A person lifts a 15 kg crawler out of a manhole with one gloved hand. Two flat arms turn on pivots at the body's sides; please design the grip that joins them.

Measure from the pivot axis, along the handle, and from the centre line across. The arms' inner faces lie 50 mm each side of the centre. Each has three M3 clearance holes at 69, 80 and 91 mm. The screws are 14 mm long, pass through 4 mm of arm and need a lock nut 4 mm high on the inside. Past the arms the grip may reach 180 mm from the pivots. Folded down, it lies over the hull.

The lift is 150 N at the middle of the grip. Wet, dirty, hosed down after use. One per crawler, 100 a year.

One bent rod gives a smooth grip without a weld, and 304 stands the washing down. I take 8 mm. If the crossbar is treated as simply supported over the 128 mm between the legs' axes, 150 N gives 150 x 128/4 = 4,800 N mm, and 4,800/50 = 96 MPa. 304 yields at about 205 MPa.

The U has its crossbar at 159 mm. A large hand in a work glove is about 110 mm wide, and legs that ran straight on from the arms would leave only 87 mm, 23 mm too little. So past its flats each leg bends outward by 16.5 mm, to 64 mm from the centre, which leaves 120 mm for the hand. The legs reach 68 mm from the centre and pass inside the large tyres, which begin at 73.5 mm.

All bends have a radius of 16 mm, twice the rod, which 304 still takes cold. That keeps 128 - 32 = 96 mm of the crossbar straight, and about 12 mm of each leg between one bend and the next, for the bender to grip. Each leg carries 75 N, 16.5 mm outside its flats. Those 75 x 16.5 = 1,240 N mm give about 83 MPa where a screw hole crosses the flats, also well under the yield.

A round rod would rock on a flat arm and under a nut. So each leg is milled flat on both sides over 34 mm, down to 5 mm thick. The outer flat lies at 50 mm and meets the arm, and the inner one seats the nuts. The screw then passes 4 + 5 mm, and 5 mm remain for the 4 mm nut. Three cross holes of 3.4 mm match each arm.

The model, in build123d:

```python
"""Handle bow. x runs along the handle from the pivot axis, y across from the centre line; z = 0 is the rod's axis, 11.65 above the pivots."""

from build123d import *

CLEAR = {2: 2.4, 2.5: 2.9, 3: 3.4, 4: 4.5, 5: 5.5, 6: 6.6}  # ISO 273, medium
HANDLE_Y = 50
HANDLE_SCREWS = (69, 80, 91)
BOW_D, BOW_HALF, BOW_BEND, BOW_START, BOW_END, BOW_FLAT = 8, 47.5, 16, 63, 159, 34
GRIP_HALF, BOW_SPREAD = 64, (107, 125)  # between these two x the legs spread to this half width, for a gloved hand
X = Vector(1, 0, 0)
Y = Vector(0, 1, 0)
DOWN = (Align.CENTER, Align.CENTER, Align.MAX)


def facing(point, normal, across=None):
    return Location(Plane(origin=point, z_dir=normal, x_dir=across))


def on_y(y, way, points):
    return [facing((x, y, z), way * Y, X) for x, z in points]


def bore(places, d, depth):
    with Locations(*places):
        Cylinder(d / 2, depth, align=DOWN, mode=Mode.SUBTRACT)


def round_bow():
    with BuildPart() as bow:
        with BuildLine():
            leg = [(BOW_START, BOW_HALF), (BOW_SPREAD[0], BOW_HALF), (BOW_SPREAD[1], GRIP_HALF), (BOW_END, GRIP_HALF)]
            FilletPolyline(*[(x, -y) for x, y in leg], *leg[::-1], radius=BOW_BEND)
        with BuildSketch(Plane.YZ.offset(BOW_START)):
            with Locations((-BOW_HALF, 0)):
                Circle(BOW_D / 2)
        sweep()
    return bow.part


flat = HANDLE_Y - BOW_HALF
with BuildPart() as bow:
    add(round_bow())
    with BuildSketch():  # flats for the arm outside and the nuts inside
        with Locations(*[(BOW_START + BOW_FLAT / 2, s * BOW_HALF + way * (flat + 4.5)) for s in (-1, 1) for way in (-1, 1)]):
            SlotOverall(BOW_FLAT + 9, 9)
    extrude(amount=BOW_D, both=True, mode=Mode.SUBTRACT)
    bore(on_y(BOW_HALF + BOW_D, 1, [(x, 0) for x in HANDLE_SCREWS]), CLEAR[3], 2 * (BOW_HALF + BOW_D))

result = bow.part
```
